A lifting saddle rides on a single narrow arm. This piece joins the saddle's board to the arm. Datum: the front edge of the board, on its centre line.

- Arm: steel tube 20 mm wide with a flat top, running back under the board and ending at 201 mm.
- Board: plywood, 255 mm long, 168 mm wide in front and 232 mm behind. Its four M6 threads lie 48 mm either side of the centre line, at 50 and 200 mm.
- Nothing may show or catch beyond the board's edge.
- Load: 1,000 N, in the worst case all on one side of the saddle.
- Upholstery must come off with hand tools.
- 200 a year.

All the weight has to come in from the board to a tube only 20 mm wide. With 1,000 N on one pair of screws, the lever is 48 - 10 = 38 mm. Over the 176 mm that rest on the arm, 4 mm plate then sees 38,000 / 469 = 81 MPa, while 2 mm sheet would reach 324 MPa and yield. So this is a flat 4 mm plate of S235, welded along the arm.

It is 130 mm wide and runs from 25 to 225 mm, which leaves 25 mm of plate in front of and behind the screw rows. It stays well inside the board, and its corners have a 15 mm radius for hands that reach underneath.

Four 6.6 mm clearance holes let the screws enter from below, so the saddle lifts off whole. Laser cutting makes outline and holes in one step, and powder coat covers the piece with the arm.

The part in build123d (millimetres):

```python
"""Saddle plate."""

from build123d import *

CLEAR = {3: 3.4, 4: 4.5, 5: 5.5, 6: 6.6, 8: 8.5}
SADDLE_PLATE_T, SADDLE_PLATE, SADDLE_SCREWS = 4, (130, 25, 225), [(u, v) for u in (-48, 48) for v in (50, 200)]


def pierce(points, d, t):
    """Holes through a plate that lies on z = 0."""
    with Locations(*points):
        Hole(d / 2, t)


width, front, rear = SADDLE_PLATE
with BuildPart() as plate:
    with BuildSketch():
        with Locations((0, (front + rear) / 2)):
            RectangleRounded(width, rear - front, 15)
    extrude(amount=SADDLE_PLATE_T)
    pierce(SADDLE_SCREWS, CLEAR[6], SADDLE_PLATE_T)

result = plate.part
```
